Inside a screw lift, a nut climbs a turning Tr18 × 4 spindle and pushes up a hollow ram. The ram is guided elsewhere, so the nut must never load it sideways.

Heights are below the ram's inner shoulder, which rests on the nut.
- Ram: 28.6 mm bore under the shoulder, 23 mm above it. Its foot ends 22 mm down and has two opposite slots, 14 mm wide, from 11 mm down.
- Two M4 set screws in the ram, 6 mm down, at 135° and 225° from one slot, end 11.5 mm from the axis. They pull the ram down against its seal.
- The fixed guide round the ram has a 44 mm bore and two greased keyways in line with the slots, 10.4 mm wide, out to 27 mm radius.
- Thrust is 4 kN rated, 5 kN at a stall against the end stops. Thread torque is 5.9 N m at 4 kN.
- 160 a year.

Thrust goes up into the ram, but torque must go past it into the guide. So the nut has a 28 mm body, 24 mm long, and two flat wings at its foot that reach through the ram's slots into the keyways.

Bronze runs well on a steel spindle. Six turns of thread carry 4 kN at 4,000 / (π × 16 × 2 × 6) = 6.6 MPa. Each wing is 10 mm wide and 12 mm high, and bears on 4.5 mm of keyway: 5.9 N m / 2 / 24.25 mm = 122 N, or 2.3 MPa. Fillets of 3.5 mm ease the wings' roots.

The body has 0.3 mm of air all round in the ram, so it floats and takes no side load. Two dimples, 4.6 mm wide and 2.8 mm deep, catch the set screws with the same play.

The blank is turned and threaded with a full flange, which is then milled away to leave the wings.

The part in FreeCAD (millimetres):

```python
"""Jack nut. Its wings give the thread's torque straight to the guide. It floats under the ram's shoulder, and takes no side load. z points up, with the ram's shoulder at z = 116; the ram's slots lie along x."""

import math
import FreeCAD as App
import Part
from FreeCAD import Vector

SPINDLE_D = 18
JACK_NUT = (28, 24)
NUT_Z = 92
NUT_FLOAT = 0.3
WING_W = 10
WING_H = 12
WING_R = 26.5
UP = Vector(0, 0, 1)

NUT_TOP = NUT_Z + JACK_NUT[1]

SET_SCREW, SET_SCREW_R, SET_SCREW_Z, SET_SCREW_ANGLES = (4, 8), 19.5, NUT_TOP - 6, (135, 225)
NUT_DIMPLE, WING_ROOT_R = (SET_SCREW[0] + 2 * NUT_FLOAT, SET_SCREW[1] + NUT_FLOAT), 3.5

# Hub, chamfered at the top
hub = Part.makeCylinder(JACK_NUT[0] / 2, JACK_NUT[1], Vector(0, 0, NUT_Z))
top_edges = [e for e in hub.Edges if abs(e.CenterOfMass.z - NUT_TOP) < 1e-3]
hub = hub.makeChamfer(0.5, top_edges)

# Wings, cut from a chamfered disc with its seam turned away from the wing tips
disc = Part.makeCylinder(WING_R, WING_H, Vector(0, 0, NUT_Z))
disc = disc.makeChamfer(0.5, [e for e in disc.Edges if isinstance(e.Curve, Part.Circle)])
disc.rotate(Vector(0, 0, 0), UP, 90)
wings = disc.common(Part.makeBox(2 * WING_R + 2, WING_W, WING_H, Vector(-WING_R - 1, -WING_W / 2, NUT_Z)))

nut = hub.fuse(wings).removeSplitter()

# Upright edges where the wings meet the hub
roots = [
    e for e in nut.Edges
    if abs(e.Length - WING_H) < 1e-3
    and abs(math.hypot(e.CenterOfMass.x, e.CenterOfMass.y) - JACK_NUT[0] / 2) < 1e-3
]
nut = nut.makeFillet(WING_ROOT_R, roots)

nut = nut.cut(Part.makeCylinder(SPINDLE_D / 2, JACK_NUT[1] + 2, Vector(0, 0, NUT_Z - 1)))

# Dimples for the set screws
for a in SET_SCREW_ANGLES:
    out = App.Rotation(UP, a).multVec(Vector(1, 0, 0))
    floor = out * (SET_SCREW_R - NUT_DIMPLE[1]) + Vector(0, 0, SET_SCREW_Z)
    nut = nut.cut(Part.makeCylinder(NUT_DIMPLE[0] / 2, NUT_DIMPLE[1] + 0.5, floor, out))

result = nut
Part.show(result)
```
